- Links shoulder and elbow joint of a collaborative robot arm.
- Datum: mouth of the shoulder joint's port, z along the link. The elbow joint's port opens toward it at z = 237.
- Both ports are bored 79 mm, 14 mm deep, in collars 88 mm across. Each has eight countersunk holes for M4 x 10 screws, 7 mm inside its mouth, at 22.5° and every 45° from there.
- The arm's supply and bus wires pass through the middle.
- Conduit holders are strapped round it outside, made for 80 mm.
- Load: up to 115 N m of bending from the stretched arm with 5 kg at its tool.
- The link should add little weight, since the shoulder carries it. Indoors, in view.
- 100 a year.

Bending is mild for a tube this wide. At the spigot, 78.94 outside and 68 inside, 115 N m gives 115,000/21,700 = 5.3 MPa, and about 6 where the screw holes weaken it. The wall is set by the screws instead: M4 threads cut radially into the spigots need some 5 mm of metal. I take a 6 mm wall under the 80 mm outside, in aluminium 6061.

The piece is turned from thick tube, which wastes less than bar. Each end has a spigot 14 mm long with 0.06 mm of play in its port. The spigots seat on the port's floors and so set the joint spacing; the 80 mm part stops 0.5 mm short of either mouth and never touches first. Overall it is 265 mm long.

Eight M4 holes at each end go right through the wall, so there are no blind taps to break. Anodising gives a hard, clean surface under the straps.

CAD program (build123d, mm):

```python
"""Upper arm tube."""

import math
from collections import namedtuple
from types import SimpleNamespace as Sizes
from build123d import *

UPPER_ARM = 425
UPPER_TUBE = 80
TUBE_WALL = 6
RADIAL_ANGLES = [22.5 + 45 * k for k in range(8)]
TUBE_PORT = Sizes(name="Tube", collar=88, bore=79, play=0.06, deep=14, screw=4, long=10)
TUBE_NECK = 94
PITCH = {2: 0.4, 3: 0.5, 4: 0.7, 5: 0.8, 6: 1, 8: 1.25, 10: 1.5}
CORE = {2: 1.6, 3: 2.5, 4: 3.3, 5: 4.2, 6: 5, 8: 6.8, 10: 8.5}
CLEAR = {2: 2.4, 3: 3.4, 4: 4.5, 5: 5.5, 6: 6.6, 8: 9, 10: 11}
SUNK_HEAD = 2.24
Drilling = namedtuple("Drilling", "at along d depth kind blind sink recess fine", defaults=("plain", False, 0, None, None))


def tapped(at, along, d, depth, blind=False):
    return Drilling(at, along, d, depth, "tap", blind)


def sunk(at, along, d, depth):
    return Drilling(at, along, CLEAR[d], depth, sink=SUNK_HEAD * d)


def drilled_depth(hole):
    """Depth of the drill's full diameter: taps and reamers need room under them."""
    return hole.depth + hole.blind * (3 * PITCH[hole.d] if hole.kind == "tap" else hole.kind == "ream")


def drill(holes):
    """Cuts these holes from the piece that is being built."""
    cutters = []
    for hole in holes:
        r, deep = hole.d / 2, drilled_depth(hole)
        mouth = [(r, 0.5)]
        if hole.sink:
            mouth = [(hole.sink / 2, 0.5), (hole.sink / 2, 0), (r, r - hole.sink / 2)]
        if hole.recess:
            mouth = [(hole.recess[0] / 2, 0.5), (hole.recess[0] / 2, -hole.recess[1]), (r, -hole.recess[1])]
        floor = [(r, -deep - 0.5), (0, -deep - 0.5)]
        if hole.blind:
            core = CORE[hole.d] / 2 if hole.kind == "tap" else r
            floor = [(r, -hole.depth), (core, -hole.depth)] * (core < r) + [(core, -deep), (0, -deep - 0.6 * core)]
        section = Face(Wire.make_polygon([(x, 0, z) for x, z in [(0, 0.5), *mouth, *floor]]))
        cutters.append(Plane(hole.at, z_dir=-Vector(hole.along)) * Solid.revolve(section, 360, Axis.Z))
    add(cutters, mode=Mode.SUBTRACT)


def polar(r, angle, *z):
    return (r * math.cos(math.radians(angle)), r * math.sin(math.radians(angle)), *z)


def outline(points, plane=Plane.XY, radius=0):
    with BuildSketch(plane) as sketch:
        area = sum(a[0] * b[1] - a[1] * b[0] for a, b in zip(points, points[1:] + points[:1]))
        Polygon(*(points if area > 0 else points[::-1]), align=None)
        if radius:
            fillet(sketch.vertices(), radius)
    return sketch.sketch


def stepped(start, outside, inside, edge=0.4):
    """Half section (r, z) of a turned piece. outside and inside list (diameter, up to z); every outer corner gets a lead-in."""
    def stairs(steps):
        return [(d / 2, z) for (d, high), low in zip(steps, [start] + [s[1] for s in steps]) for z in (low, high)]

    sharp, section = [Vector(p) for p in stairs(outside) + stairs(inside)[::-1]], []
    for before, here, after in zip(sharp[-1:] + sharp, sharp, sharp[1:] + sharp[:1]):
        a, b = before - here, after - here
        size = min(edge, round(0.45 * min(a.length, b.length), 1))
        section += [here + a.normalized() * size, here + b.normalized() * size] if here.X and size and a.cross(b).Z < 0 else [here]
    return [(p.X, p.Y) for p in section]


def radial(port, face, tap=False, wall=0):
    """The eight screws of a port, in its collar or, tapped, in the spigot. face: the port's mouth, z pointing out of it, or its floor, z pointing away from the mouth; the screws lie midway."""
    holes = []
    for angle in RADIAL_ANGLES:
        at = face.from_local_coords(polar((port.bore if tap else port.collar) / 2, angle, -port.deep / 2))
        along = face.from_local_coords(polar(-1, angle, 0)) - face.origin
        grip = port.long - (port.collar - port.bore) / 2 + 1.5
        holes.append(tapped(tuple(at), tuple(along), port.screw, wall or grip, not wall) if tap else sunk(tuple(at), tuple(along), port.screw, (port.collar - port.bore) / 2))
    return holes


UPPER_LINK = Sizes(d=UPPER_TUBE, ports=(TUBE_PORT, TUBE_PORT), long=UPPER_ARM - 2 * TUBE_NECK)


def tube_section(link):
    """Both spigots seat on the floors of their ports; z = 0 is the mouth of the first."""
    root, tip = link.ports
    end = link.long + tip.deep
    return stepped(-root.deep, [(root.bore - root.play, 0.5), (link.d, link.long - 0.5), (tip.bore - tip.play, end)], [(link.d - 2 * TUBE_WALL, end)], 0.5)


def tube_holes(link):
    return [hole for port, z in zip(link.ports, (0, link.long + link.ports[1].deep)) for hole in radial(port, Plane.XY.offset(z), tap=True, wall=TUBE_WALL)]


link = UPPER_LINK
section = tube_section(link)
holes = tube_holes(link)

with BuildPart() as piece:
    revolve(outline(section, Plane.XZ), Axis.Z)
    if holes:
        drill(holes)

result = piece.part
```
